Needed: the part that closes a motor's nose round its shaft, holds the shaft seal and keeps the front bearing in place. Positions are in mm from the flange face, positive towards the machine.

- The aluminium bracket round it has a 106 bore from +3 to -3, then an M95 x 1.5 thread from -3.3 to -12.5.
- The bearing's outer ring, 90 across, has its front face at -15 and must be clamped. A spring pushes it forward with 150 N.
- The inner ring (56 across) and a retaining ring turn with the shaft; the latter sweeps 49.5 across, up to -13.2.
- The shaft is 40 across up to -9.3, then 35. A 35 x 52 x 7 lip seal runs on the 35.
- Machine oil stands outside and must not pass.
- Nothing may stand beyond +3.
- It comes out from the front with a hand tool.
- 5,000 a year.

The bracket offers a thread, so this part is one large threaded plug that presses on the bearing all round. I turn it from thick 6061-T6 tube and anodise it.

Its nose, 80 to 89 across, meets only the outer ring; behind the web an 80 mm recess clears everything that turns. The rim stops 0.5 above the bracket's ledge, so tightening always ends on the bearing. The thread has 6.8 of full length.

The 105.95 pilot slips into the 106 bore. Its groove, 1.2 deep from the bore and 2 wide, squeezes a 1.5 O-ring by a fifth and keeps oil off the thread. The seal sits in a 52 bore from +1.5 to -5.5, clear of the 40 step, and a lip behind it stops it being pressed through.

The face ends at +2.5. Four blind 4 mm holes in a shallow face groove take a pin socket. They leave over 2 mm of web, so they open no path for oil.

CAD program (build123d, mm):

```python
"""Seal carrier."""

import math
from build123d import *

DIAGONALS = [45 + 90 * k for k in range(4)]
LEAD = 0.5  # lead-in chamfers
BREAK = 0.3  # on the cut edges that a hand meets
NOSE_D, NOSE_DEPTH = 106, 3  # the recess for the seal carrier
NOSE_THREAD, NOSE_PITCH, THREAD_RELIEF = 95, 1.5, 2.5  # M95 x 1.5, by which the seal carrier clamps the front bearing
FRONT_SHOULDER_D = 80
Z_FRONT_BEARING = -15
SEAL_D, SEAL_W, Z_SEAL = 52, 7, 1.5  # lip seal to DIN 3760, 35 x 52 x 7
CARRIER_FACE = 2.5
CARRIER_PLAY, CARRIER_LIFT = 0.05, 0.5  # it slips into the spigot, and stops on the bearing before it meets the recess's floor
O_GROOVE_W = 2
O_GROOVE_DEPTH = 1.2
SPANNER_D, SPANNER_DEPTH = 4, 5  # four blind holes in the face groove, for a pin socket
CARRIER_GROOVE, CARRIER_GROOVE_DEPTH, CARRIER_STEP_R = (36, 41), 1.5, 31
CARRIER_BACK, CARRIER_LIP_R, CARRIER_NOSE_R, CARRIER_NOSE_L = -7, 23, 44.5, 2


def polar(radius, angle):
    return radius * math.cos(math.radians(angle)), radius * math.sin(math.radians(angle))


def circle_of(radius, angles):
    return [polar(radius, a) for a in angles]


def at_height(points, z):
    return [(x, y, z) for x, y in points]


def tan(angle):
    return math.tan(math.radians(angle))


def half_section(points):
    """A closed outline of (radius, z) points, to be revolved about z."""
    with BuildSketch(Plane.XZ) as section:
        with BuildLine():
            Polyline(*points, close=True)
        make_face()
    return section.sketch


def drilled(d, depth):
    """A blind hole down from z = 0, with the drill's point."""
    with BuildPart() as hole:
        revolve(half_section([(0, 0), (d / 2, 0), (d / 2, -depth), (0, -depth - d / 2 * tan(20))]), Axis.Z)
    return hole.part


THREAD_R = NOSE_THREAD / 2
CARRIER_R, CARRIER_NECK_R, O_GROOVE_R = (NOSE_D - CARRIER_PLAY) / 2, THREAD_R - 0.8 * NOSE_PITCH, NOSE_D / 2 - O_GROOVE_DEPTH
Z_CARRIER_RIM, Z_CARRIER_TIP = CARRIER_LIFT - NOSE_DEPTH, Z_FRONT_BEARING + CARRIER_NOSE_L
Z_CARRIER_NECK, Z_CARRIER_START = Z_CARRIER_RIM - THREAD_RELIEF, Z_CARRIER_TIP + THREAD_R - CARRIER_NECK_R
CARRIER_THREAD = [(CARRIER_NOSE_R, Z_FRONT_BEARING), (CARRIER_NOSE_R, Z_CARRIER_TIP), (CARRIER_NECK_R, Z_CARRIER_TIP), (THREAD_R, Z_CARRIER_START),
                  (THREAD_R, Z_CARRIER_NECK), (CARRIER_NECK_R, Z_CARRIER_NECK), (CARRIER_NECK_R, Z_CARRIER_RIM)]
CARRIER_PILOT = [(CARRIER_R - LEAD, Z_CARRIER_RIM), (CARRIER_R, Z_CARRIER_RIM + LEAD), (CARRIER_R, CARRIER_FACE - LEAD), (CARRIER_R - LEAD, CARRIER_FACE)]
CARRIER_BORE = [(CARRIER_STEP_R + 1, CARRIER_FACE), (CARRIER_STEP_R, Z_SEAL), (SEAL_D / 2 + LEAD, Z_SEAL), (SEAL_D / 2, Z_SEAL - LEAD),
                (SEAL_D / 2, Z_SEAL - SEAL_W), (CARRIER_LIP_R, Z_SEAL - SEAL_W), (CARRIER_LIP_R, CARRIER_BACK),
                (FRONT_SHOULDER_D / 2, CARRIER_BACK), (FRONT_SHOULDER_D / 2, Z_FRONT_BEARING)]
SPANNER_HOLES = circle_of(sum(CARRIER_GROOVE) / 2, DIAGONALS)

with BuildPart() as carrier:
    revolve(half_section(CARRIER_THREAD + CARRIER_PILOT + CARRIER_BORE), Axis.Z)
    with BuildSketch():
        Circle(NOSE_D)
        Circle(O_GROOVE_R, mode=Mode.SUBTRACT)
    extrude(amount=O_GROOVE_W / 2, both=True, mode=Mode.SUBTRACT)
    with BuildSketch(Plane.XY.offset(CARRIER_FACE)):
        Circle(CARRIER_GROOVE[1])
        Circle(CARRIER_GROOVE[0], mode=Mode.SUBTRACT)
    extrude(amount=-CARRIER_GROOVE_DEPTH, mode=Mode.SUBTRACT)
    chamfer(carrier.edges(Select.LAST).filter_by(GeomType.CIRCLE).group_by(Axis.Z)[-1], BREAK)
    with Locations(*at_height(SPANNER_HOLES, CARRIER_FACE - CARRIER_GROOVE_DEPTH)):
        add(drilled(SPANNER_D, SPANNER_DEPTH), mode=Mode.SUBTRACT)

result = carrier.part
```
